- Window of a signal lamp on each cut corner of a mobile robot. It should look dark until the lamp is lit.
- It goes in from behind a steel cover 1.9 mm thick, through an opening of 116.6 x 14.6 mm with 3.1 mm corners.
- Two M3 studs stand on the back of the cover. Seen from outside the robot, they are at 35 mm to the left of the opening's centre and 14 mm down, and 35 mm to the right and 14 mm up.
- A circuit board of 112 x 38 mm lies flat behind it, on the same studs. Low LEDs on its front shine through the opening.
- Carts and hands will knock it.
- 1,200 a year, all to be the same piece.

Smoked polycarbonate hides the unlit LEDs and withstands knocks. Moulding gives window, light pocket and mounting plate in one shot, and 1,200 a year from one small tool justify it.

A back plate of 122 x 40 mm, 2.5 mm thick, overlaps the opening, so a blow can't push the lens out or in past its nuts. From it a boss of 116 x 14 mm rises 3 mm through the cover, with 0.3 mm of gap all round, and stands 1.1 mm proud.

The boss is hollow from behind. This pocket is 3 mm deep and takes the LEDs while the board lies flat. It also keeps every wall near 2.5 mm, which avoids sink marks on the visible face.

Boss and pocket have 1° of draft, and the pocket's inner edges are rounded. Two 3.4 mm holes take the studs. The lens looks the same after half a turn, so it can't be fitted wrongly.

The part in CadQuery (millimetres):

```python
"""Lamp lens."""

import cadquery as cq

CLEAR = {3: 3.4, 4: 4.5, 5: 5.5, 6: 6.6, 8: 9, 10: 11}  # clearance holes, ISO 273 medium
LENS = (116, 14)
LENS_STUDS = [(-35, -14), (35, 14)]
MOULD_WALL = 2.5
BOSS_H = 3
LAMP_BOARD = (112, 38)
size = LENS
back = (LENS[0] + 6, LAMP_BOARD[1] + 2)
studs = LENS_STUDS

plate = (
    cq.Workplane("XY", origin=(0, 0, -MOULD_WALL))
    .box(*back, MOULD_WALL, centered=(True, True, False))
    .edges("|Z")
    .fillet(4)
    .faces(">Z")
    .workplane(origin=(0, 0, 0))
    .pushPoints(studs)
    .hole(CLEAR[3])
)

boss = (
    cq.Workplane("XY")
    .placeSketch(cq.Sketch().rect(*size).vertices().fillet(size[1] / 5))
    .extrude(BOSS_H, taper=1)
)

pocket = (
    cq.Workplane("XY", origin=(0, 0, -MOULD_WALL))
    .placeSketch(
        cq.Sketch()
        .rect(size[0] - 2 * MOULD_WALL, size[1] - 2 * MOULD_WALL)
        .vertices()
        .fillet(max(size[1] / 5 - MOULD_WALL, 1))
    )
    .extrude(BOSS_H, taper=1)
    .faces(">Z")
    .edges()
    .fillet(MOULD_WALL / 4)
)

result = plate.union(boss).cut(pocket)
```
